Pressed by a thumb, this moving arm of a desk corner punch drives a blade through card past a fixed die with a nose of 10 mm radius, swings 6° down from a rest at which the blade slopes 10° up to the rear, with the axis 7.5 mm above the desk, and must leave the sheet in view between its hinge and the pad. From the middle of the hinge axis (mm, y rearward, z square to the blade), it pivots in tapered slots, 5.2 high and 6 long at x ±42, in a body whose sides stand at x ±41.1 and whose guide walls rise 20 above the axis and, from 9.3 above it, stick out as ears to x ±44; the blade's upper face lies at z 10.6, with 2.0 locating holes at (±10, 33.5) and 2.2 × 9.5 screws at (±14.7, 27.9) through its 1.2 thickness. A spring of 6.8 bore ends at (0, 44.5, 9.5), and an ST2.9 × 9.5 stop screw sits below it at z -5.1, reached through a slot 6 wide; loads are 200 N down at y 43.5, 260 N up at the blade and a 60 N upward pull, for 100,000 a year.

Two arms in a V clear the view of the sheet and meet in a round pad at y = 43.5. The lever is one ABS moulding with a 2.4 mm top and deep skirts that stiffen the arms and cover the guide walls.

- **Blade:** a wall inside the apex backs the cutting edge, and 1.4 mm ribs tie it to the skirts and pad. Pegs of 2.06 mm at the root fit tightly in the 2.0 mm holes. The screw holes reach z = 19.9, above the lever's top at 19.2, so two raised knobs close them.
- **Hinge:** blocks turn inward from the skirts and carry stubs that taper from 5 to 4 mm. The tips reach x = ±38.5, so each arm spreads 2.6 mm to snap on.
- **Spring and stop:** a post tapers from 6.1 to 5.5 mm, guides the spring, passes the 6 mm slot and holds the stop screw. Crossed ribs form the spring's upper seat.

Notches in the skirts let the mould's slides reach the stubs.

The part in FreeCAD (millimetres):

```python
"""Lever. Origin: the middle of the hinge axis, z square to the blade.

DECK_Z, HINGE_Y, HINGE_Z, FACE_Z and CENTRE_Y are places on the body, and RIM_Z is the height of the lever's rim at rest,
all measured from the floor under the sheet's corner.
"""

import FreeCAD as App
import Part
from FreeCAD import Vector
from math import cos, radians, sin, sqrt, tan

WALL = 2
DRAFT = 1
STOUT_RIB = 1.6
PILOT = 0.8
LEAN = tan(radians(DRAFT))
DECK_Z = 21
HINGE_Y, HINGE_Z = -36, 7.5
STUB_X, STUB_D, STUB_L, STUB_TAPER = 42, 5, 3.5, 8  # tapered pivots
CUT_R, STEEL_T = 10, 1.2
FACE_Z = DECK_Z - 0.1  # the die's face stays under the deck, so that the sheet doesn't catch
EDGE_ANGLE = 60  # ground bevel of both cutting edges
CENTRE_Y = -CUT_R * sqrt(2)
TILT = 10
CROWN_R, CROWN_AT, TOP_T = 250, (-34, -223), 2.4
END_Y, RIM_Z, DEEPEST = -4, 10, -9
BAND_IN, BAND_OUT, BAND_BLEND, BAND_STEP, BAND_ROUND = 36.7, 39.4, 55, 0.8, 0.4
PAD_FLARE = 0.4  # what the draft adds to the pad and the band at the skirt's rim
PAD_Y, PAD_R, RING_A, RING_B, RING_W, RING_DEEP = 43.5, 11, 8.9, 8.5, 0.5, 0.3
ARM_ROWS = [  # y, half width, width of the shoulder, depth of its rounding
    (-6, 50.3, 9.5, 1.8), (2, 46.5, 11, 2.5), (9, 41.7, 12.5, 3.5), (16, 35.4, 13.5, 4), (23, 28.6, 13, 4),
    (30, 22.6, 11, 4), (36, 18, 9, 3.5), (42, 13.8, 7.5, 3), (49, 8.4, 5.5, 3)]
KNOB_X, KNOB_Y, KNOB_D, KNOB_H, KNOB_ROUND = 14.7, 27.9, 4.7, 2.4, 0.8
BLOCK_X, BLOCK_R, BLOCK_TOP, BLOCK_KNEE = 41.6, 4, 7.6, (47, 3.9)  # the top slopes down to the skirt
CORE_X, CORE_D, CORE_L, CORE_TOP = 44.2, 2.2, 3.8, 3.2  # the blocks are cored from below
BLOCK_PLAN = [(BLOCK_X, -3), (47, END_Y + 0.3), (49.6, END_Y + 0.3), (45.3, 3.8), (BLOCK_X, 3.8)]
WAY_W, WAY_H, WAY_ROUND = 5, 6.2, 1.2  # notches in the skirts behind the stubs
TIE_T = 1.4  # ribs over the blade
BLADE_Z, BLADE_X = 9.4, 18.9
FLANK_X = (13, 21)  # where the arcs of the notch's flanks end
LOCK_X, LOCK_Y, LOCK_D = 10, 33.5, 2  # pegs that place the blade
PEG_TAPER, PEG_TIGHT = 5, 0.06  # they enter freely and are tight at the root
CUT_GAP = 0.03
TAPPER_D = 2.2
TAPPER_L = 9.5
SEAT_Z = BLADE_Z + STEEL_T
SPRING_D = 8
SPRING_FITTED = 12.5
SPRING_Y = 44.5
SPRING_Z = -3
POST_D = 6.1
POST_Z = -5.1
SCREW_D = 2.9
RELIEF = STEEL_T / tan(radians(EDGE_ANGLE))
END = Vector(0, END_Y, 0), Vector(0, 1, -LEAN)  # front faces of the arms


def pair(x, y=0):
    return [(x, y), (-x, y)]


def mirrored(point):
    return Vector(-point.x, point.y, point.z)


def both_sides(shape):
    return shape.fuse(shape.mirror(Vector(0, 0, 0), Vector(1, 0, 0)))


def beyond(origin, normal):
    """All that lies on the upper side of a plane."""
    block = Part.makeBox(200, 200, 100, Vector(-100, -100, 0))
    block.Placement = App.Placement(origin, App.Rotation(Vector(0, 0, 1), normal))
    return block


def rect(x, y, width, length):
    """Corners of a rectangle about a point."""
    return [(x + i * width / 2, y + j * length / 2) for i, j in ((-1, -1), (1, -1), (1, 1), (-1, 1))]


def hung(points, root, tip, draft=DRAFT):
    """A rib that grows downward from the height root to the height tip."""
    plan = Part.makePolygon([Vector(x, y, root) for x, y in points + points[:1]])
    end = plan.makeOffset2D((tip - root) * tan(radians(draft))).Wires[0]
    return Part.makeLoft([plan, end.translated(Vector(0, 0, tip - root))], True, True)


def boss(x, y, d, root, tip, draft=DRAFT):
    """A round boss or hole that narrows from the height root to the height tip."""
    height = abs(tip - root)
    cone = Part.makeCone(
        d / 2, d / 2 - height * tan(radians(draft)), height, Vector(x, y, root), Vector(0, 0, tip - root))
    return cone.rotated(Vector(x, y, 0), Vector(0, 0, 1), -90)  # the seam lies in line with the ribs


def bend(start, tangent, end):
    """The middle of the arc that leaves start along the tangent, and the arc's tangent at its end."""
    chord = end - start
    along = chord * (1 / chord.Length)
    lean = tangent.dot(along)
    middle = (start + end) * 0.5 + (tangent - along * lean) * (chord.Length / 2 / (1 + lean))
    return middle, along * (2 * lean) - tangent


def on_blade(x, y):
    """The point of the blade's underside that swings through this point of the die's face."""
    return x, sqrt((y - HINGE_Y) ** 2 + (FACE_Z - HINGE_Z) ** 2 - BLADE_Z ** 2)


def notch(z, grow):
    """The blade's edge. Its arcs follow the die's edge, so that the two keep one gap from the horns to the apex."""
    out = CUT_GAP + grow
    arc = [((CUT_R + out) * sin(radians(a)), CENTRE_Y + (CUT_R + out) * cos(radians(a))) for a in (0, 30, 45)]
    apex, *others = [
        Vector(*on_blade(x, y), z) for x, y in arc + [(x, out * sqrt(2) - x) for x in FLANK_X]]
    half, tangent = [apex], Vector(1, 0, 0)
    for point in others:
        middle, tangent = bend(half[-1], tangent, point)
        half += [middle, point]
    edge = [mirrored(point) for point in reversed(half[1:])] + half
    arcs = [Part.Arc(*edge[i:i + 3]).toShape() for i in range(0, len(edge) - 2, 2)]
    corner = Vector(FLANK_X[-1], 0, z)
    front = Part.makePolygon([edge[-1], corner, mirrored(corner), edge[0]])
    return Part.Wire(arcs + front.Edges)


def notch_between(*levels):
    """All that lies in front of the notch between two heights; each is given with how far the notch is grown there."""
    return Part.makeLoft([notch(z, grow) for z, grow in levels], True, True)


def stubs():
    """The lever's two pivots, about their axis."""
    tip_r = STUB_D / 2 - STUB_L * tan(radians(STUB_TAPER))
    return both_sides(Part.makeCone(STUB_D / 2, tip_r, STUB_L, Vector(STUB_X, 0, 0), Vector(-1, 0, 0)))


def level(z):
    """The height z over the floor, as a plane of the lever."""
    up = Vector(0, sin(radians(TILT)), cos(radians(TILT)))
    return up * (z - HINGE_Z), up


def crown(below=0):
    """All that lies under the lever's arched top."""
    return Part.makeCylinder(CROWN_R - below, 120, Vector(-60, *CROWN_AT), Vector(1, 0, 0))


def crown_z(y):
    return CROWN_AT[1] + sqrt(CROWN_R ** 2 - (y - CROWN_AT[0]) ** 2)


def hood(wall=0):
    """Shoulders and skirts of both arms as one body; with a wall, the room inside."""
    sections = []
    for y, half, shoulder, rounding in ARM_ROWS:
        top, x0, x1 = crown_z(y) - BAND_STEP - 0.75 * wall, half - shoulder, half - 1.3 * wall
        knee = top - 1.1
        skirt = [(x1 + 1.5 * LEAN * (knee - z), z) for z in (knee - rounding, DEEPEST)]
        poles = [Vector(x, y, z) for x, z in ((x0, top), (x0 + shoulder / 3, top), (x1, knee), skirt[0])]
        rim = Vector(skirt[1][0], y, DEEPEST)
        right, left = Part.BezierCurve(), Part.BezierCurve()
        right.setPoles(poles)
        left.setPoles([mirrored(pole) for pole in reversed(poles)])
        skirts = Part.makePolygon([poles[-1], rim, mirrored(rim), mirrored(poles[-1])])
        ridge = Part.LineSegment(mirrored(poles[0]), poles[0])
        sections.append(Part.Wire([right.toShape(), *skirts.Edges, left.toShape(), ridge.toShape()]))
    return Part.makeLoft(sections, True, False, False, 8)


def lever_room():
    pad = boss(0, PAD_Y, 2 * (PAD_R + PAD_FLARE - WALL), DEEPEST + 0.5, DEEPEST + 30.5)
    return pad.fuse(hood(WALL)).common(crown(TOP_T))


def hinge_blocks():
    """They turn inward from the skirts' ends, under the guides' ears, and carry the pivots."""
    slope = [(0, BLOCK_TOP), (BLOCK_X, BLOCK_TOP), BLOCK_KNEE, (60, BLOCK_KNEE[1]), (60, DEEPEST), (0, DEEPEST)]
    profile = Part.makePolygon([Vector(x, -2 * BLOCK_R, z) for x, z in slope + slope[:1]])
    front = Part.Face(profile).extrude(Vector(0, 4 * BLOCK_R, 0))
    front = front.rotated(Vector(0, 0, 0), Vector(1, 0, 0), 2 * DRAFT)
    start, end = Vector(0, -BLOCK_R, 0), Vector(0, BLOCK_R, 0)
    round_edge = Part.Arc(start, Vector(0, 0, -BLOCK_R), end).toShape()
    sides = Part.makePolygon([end, Vector(0, BLOCK_R, 2 * BLOCK_TOP), Vector(0, -BLOCK_R, 2 * BLOCK_TOP), start])
    side = Part.Face(Part.Wire([round_edge] + sides.Edges)).extrude(Vector(60, 0, 0))
    return both_sides(hung(BLOCK_PLAN, BLOCK_TOP + 1, DEEPEST).common(front).common(side))


def stub_ways():
    """Notches in the rims of the skirts, through which the mould reaches the backs of the stubs."""
    reach = 20
    corners = rect(STUB_X - WAY_W / 2, 0, WAY_W - 2 * WAY_ROUND, WAY_H - 2 * WAY_ROUND)
    middle = Part.makePolygon([Vector(x, 0, z) for x, z in corners + corners[:1]])
    sections = [
        middle.makeOffset2D(r).Wires[0].translated(Vector(0, y, 0))
        for y, r in ((reach, WAY_ROUND), (0, WAY_ROUND - reach * tan(radians(DRAFT / 2))))]
    return both_sides(Part.makeLoft(sections, True, True))


def lever_ribs():
    """All that stands inside the lever, down to the blade's seat and the spring's."""
    root = crown_z(on_blade(BLADE_X, -BLADE_X)[1])
    flare = (root - SEAT_Z) * LEAN
    middle = SPRING_Y / 2
    # the apex wall backs the whole edge; ribs tie it to the skirts and to the pad
    seat = hung(rect(0, middle, 2 * BLADE_X - 0.4, SPRING_Y), root, SEAT_Z)
    ties = [
        hung(rect(x, y, TIE_T, SPRING_Y), root, SEAT_Z, DRAFT / 2)
        for x, y in [(0, middle), *pair(LOCK_X, middle), *pair(KNOB_X, middle)]]
    knob_bosses = [boss(x, y, KNOB_D + 0.2, root, SEAT_Z) for x, y in pair(KNOB_X, KNOB_Y)]
    lock_bosses = [boss(x, y, LOCK_D + 1.2, root, SEAT_Z) for x, y in pair(LOCK_X, LOCK_Y)]
    # crossed ribs under the pad: the spring's seat
    cross = [
        hung(rect(0, SPRING_Y, width, length), crown_z(PAD_Y - PAD_R), SPRING_Z + SPRING_FITTED)
        for width, length in ((SPRING_D + 0.4, STOUT_RIB), (STOUT_RIB, SPRING_D + 0.4))]
    return (
        seat.common(notch_between((SEAT_Z, RELIEF + WALL - flare), (root, RELIEF + WALL)))
        .multiFuse(ties + knob_bosses + lock_bosses)
        .cut(notch_between((SEAT_Z, RELIEF), (root, RELIEF - flare)))
        .multiFuse(cross)
        .removeSplitter()
    )


# they close the bosses of the blade screws
knob = boss(KNOB_X, KNOB_Y, KNOB_D + 0.2, SEAT_Z, SEAT_Z + 20).common(crown(-KNOB_H))
knob_top = max(knob.Faces, key=lambda face: face.CenterOfMass.z)
knobs = both_sides(knob.makeFillet(KNOB_ROUND, knob_top.Edges))

arms = hood().common(beyond(*END))
arms_front = min(arms.Faces, key=lambda face: face.CenterOfMass.y)
front_edges = sorted(arms_front.Edges, key=lambda edge: edge.CenterOfMass.z)
arms = arms.makeFillet(BAND_ROUND, front_edges[1:])  # all but the lowest

# raised band that widens into the pad
rise = BAND_OUT + BAND_BLEND * sqrt(2) - PAD_Y
blend_x = (rise + sqrt(2 * (PAD_R + BAND_BLEND) ** 2 - rise ** 2)) / 2  # centre of the blend, from the pad's
blend_y = rise - blend_x


def outline(z, flare):
    """The band and the pad at the height z, where the draft adds flare to them."""
    inset = (BAND_BLEND - flare) / sqrt(2)
    share = (PAD_R + flare) / (PAD_R + BAND_BLEND)
    flank_end = Vector(blend_x - inset, PAD_Y + blend_y - inset, z)
    pad_end = Vector(share * blend_x, PAD_Y + share * blend_y, z)
    low = END_Y - 1 - flare
    foot = Vector(BAND_OUT + flare * sqrt(2) - low, low, z)
    blend = bend(flank_end, Vector(-1, 1, 0).normalize(), pad_end)[0]
    flanks = Part.makePolygon([mirrored(flank_end), mirrored(foot), foot, flank_end])
    arcs = [
        Part.Arc(flank_end, blend, pad_end),
        Part.Arc(pad_end, Vector(0, PAD_Y + PAD_R + flare, z), mirrored(pad_end)),
        Part.Arc(mirrored(pad_end), mirrored(blend), mirrored(flank_end)),
    ]
    return Part.Wire(flanks.Edges + [arc.toShape() for arc in arcs])


band = Part.makeLoft(
    [outline(DEEPEST + 1, PAD_FLARE), outline(DEEPEST + 41, PAD_FLARE - 40 * LEAN)], True, True)
lever = (
    band.common(crown())
    .common(beyond(*END))
    .fuse(arms)
    .removeSplitter()
    .common(beyond(*level(RIM_Z)))
)

# the open V over the deck, and the ring on the pad
apex_notch = (
    Part.Face(notch(DEEPEST, RELIEF / 3))
    .extrude(Vector(0, 0, 40))
    .common(Part.makeBox(2 * BLADE_X, 100, 100, Vector(-BLADE_X, -50, -50)))
)
nose = 2 * CUT_R / sqrt(2)
nose_end = Vector(nose, BAND_IN - nose, DEEPEST)
vee_end = Vector(60, BAND_IN - 60, DEEPEST)
vee_sides = Part.makePolygon([mirrored(nose_end), mirrored(vee_end), vee_end, nose_end])
vee_nose = Part.Arc(
    nose_end, Vector(0, BAND_IN - 2 * CUT_R * (sqrt(2) - 1), DEEPEST), mirrored(nose_end)).toShape()
vee = Part.Face(Part.Wire(vee_sides.Edges + [vee_nose])).extrude(Vector(0, 0, 40))
lever = lever.cut(apex_notch.fuse(vee).removeSplitter()).removeSplitter()
top = max((face for face in lever.Faces if isinstance(face.Surface, Part.Cylinder)), key=lambda face: face.Area)
lever = lever.makeFillet(BAND_ROUND, top.Edges)
ring_out, ring_in = [
    Part.Face(Part.Wire(Part.Ellipse(Vector(0, PAD_Y, 0), a, b).toShape())).extrude(Vector(0, 0, 30))
    for a, b in ((RING_A, RING_B), (RING_A - RING_W, RING_B - RING_W))]
ring = ring_out.cut(ring_in).cut(crown(RING_DEEP))


def slot(r, z):
    """Section of a block's core."""
    y = (CORE_L - CORE_D) / 2
    a, b = Vector(CORE_X + r, -y, z), Vector(CORE_X + r, y, z)
    c, d = Vector(CORE_X - r, y, z), Vector(CORE_X - r, -y, z)
    return Part.Wire([
        Part.LineSegment(a, b).toShape(),
        Part.Arc(b, Vector(CORE_X, y + r, z), c).toShape(),
        Part.LineSegment(c, d).toShape(),
        Part.Arc(d, Vector(CORE_X, -y - r, z), a).toShape(),
    ])


cores = both_sides(Part.makeLoft(
    [slot(CORE_D / 2, -BLOCK_R), slot(CORE_D / 2 - (BLOCK_R + CORE_TOP) * LEAN, CORE_TOP)], True, True))
lever = (
    lever.cut(ring)
    .fuse(knobs)
    .cut(lever_room().cut(lever_ribs()))
    .cut(stub_ways())
    .fuse(hinge_blocks())
    .fuse(stubs())
    .cut(cores)
    .removeSplitter()
)

# pegs for the blade, post for the spring, and the screws' holes
pegs = [boss(x, y, LOCK_D + PEG_TIGHT, SEAT_Z, BLADE_Z, PEG_TAPER) for x, y in pair(LOCK_X, LOCK_Y)]
post = boss(0, SPRING_Y, POST_D, crown_z(SPRING_Y) - TOP_T / 2, POST_Z)
lever = lever.multiFuse(pegs + [post])
for places, z, d, deep in ((pair(KNOB_X, KNOB_Y), SEAT_Z, TAPPER_D, TAPPER_L - STEEL_T + 1),
                           ([(0, SPRING_Y)], POST_Z, SCREW_D, crown_z(SPRING_Y) - TOP_T - POST_Z)):
    for x, y in places:
        lever = lever.cut(boss(x, y, PILOT * d + TAPPER_L * LEAN / 2, z, z + deep, DRAFT / 2))

result = lever.removeSplitter()
Part.show(result)
```
